Rubber tracks on a small robot are kept on their wheels by pairs of horns that stand inward from the belt, one on each side of the wheels. 6,400 horns are needed a year.

Distances across the belt count from its middle, distances inward from its back.

- The belt is 70 mm wide and 4.5 mm thick between its teeth. Each horn has a notch in the belt's edge, 10 mm along the belt, from 23.3 mm to the edge. The next teeth on either side of it stand 19.3 mm apart at their roots.
- A 3 mm metal strap lies on the belt's back, with a 5.2 mm hole at 29 mm. It joins the two horns of a pair.
- The wheels reach 22 mm to each side. Hull parts begin at 41 mm.
- Room inward: 65 mm.
- A wheel can push a horn outward with 200 N, about 20 mm inward.
- The horn must also hold the belt against the strap.
- Mud, water and stones.

With 6,400 a year of one shape, a mould pays. PA6-GF30 is stiff and tough enough for stones and doesn't rust.

A tongue of 9.6 mm passes through the notch and stands on the strap, so the side push goes into metal and not into rubber. Shoulders about 4.4 mm up press on the belt beside the notch and clamp it. The horn is 11 mm thick, from 23.5 to 34.5 mm, which leaves the wheels 1.5 mm. It reaches 55 mm inward for a long guiding face. The foot's draft leans it towards the wheel when the screw draws it flat onto the strap: by 0.6 mm at the tip, where 0.9 mm is left.

The push makes 200 N × 20 mm = 4 Nm. Over half the thickness, 5.5 mm, this pulls the screw with 730 N. An 18 mm hole in a solid boss takes a 4.8 mm tapping screw from the strap's side.

The rest is cored out from the side away from the wheel, leaving outer walls of 2.3 to 2.5 mm, a floor of 3 mm and a smooth face to the wheel. Faces have about 1° of draft, the tongue's foot and the shoulders 0.6°, the core's floor a 1.1 mm radius. A slide forms the screw hole.

CAD program (CadQuery, mm):

```python
"""Guide horn. Y = 0 is the belt's back, and Y points inward; Z = 0 is the face to the wheel, 23.5 mm from the belt's middle, and Z points to the belt's edge."""

from math import acos, sin, tan
import cadquery as cq

HORN_L = 55
HORN_T = 11
HORN_HOLE = 18
HORN_TONGUE = (9.6, 4.4)
HORN_FLOOR_R = 1.1


def outline(points, z):
    """A wire at height z through the corners (x, y) or (x, y, radius)."""
    corners = []
    for before, here, after in zip(points[-1:] + points[:-1], points, points[1:] + points[:1]):
        p, r = cq.Vector(*here[:2], z), here[2] if len(here) > 2 else 0
        if not r:
            corners.append((p,))
            continue
        u = (cq.Vector(*before[:2], z) - p).normalized()
        v = (cq.Vector(*after[:2], z) - p).normalized()
        half = acos(max(-1, u.dot(v))) / 2
        corners.append((p + u * (r / tan(half)), p + (u + v).normalized() * (r / sin(half) - r), p + v * (r / tan(half))))
    edges = []
    for corner, following in zip(corners, corners[1:] + corners[:1]):
        if len(corner) > 1:
            edges.append(cq.Edge.makeThreePointArc(*corner))
        edges.append(cq.Edge.makeLine(corner[-1], following[0]))
    return cq.Wire.assembleEdges(edges)


def horn_outline(inset, z):
    """Its tongue stands on the strap through a notch in the belt's edge, and its shoulders clamp the belt."""
    (width, length), foot = HORN_TONGUE, 0.6 * inset
    half = [(width / 2 - inset, foot), (width / 2 - inset, length + foot), (9.5 - inset, length + foot + 0.3), (9 - inset, HORN_L - inset, 6)]
    return outline(half + [(-p[0], *p[1:]) for p in half[::-1]], z)


def horn_recess(inset, z):
    half = [(inset + 4, 21 + inset, 2), (inset + 4.4, 8 + inset, 1.2), (7.2 - inset, 8 + inset, 1.2), (6.6 - inset, HORN_L - 2.5 - inset, 3.5)]
    return outline(half + [(-x, y, r) for x, y, r in half[::-1]], z)


body = cq.Solid.makeLoft([horn_outline(0.2, 0), horn_outline(0, HORN_T)], True)
recess = cq.Solid.makeLoft([horn_recess(0.15, 3), horn_recess(0, HORN_T)], True)
hole = (
    cq.Workplane("XY", origin=(0, 0, HORN_T / 2))
    .polyline([(0, 0), (2.05, 0), (1.9, HORN_HOLE), (0, HORN_HOLE)])
    .close()
    .revolve(360, (0, 0), (0, 1))
)

horn = (
    cq.Workplane(obj=body)
    .cut(cq.Workplane(obj=recess))
    .edges(cq.selectors.BoxSelector((-10, -1, 2.9), (10, HORN_L + 1, 3.1)))
    .fillet(HORN_FLOOR_R)
    .cut(hole)
)

result = horn
```
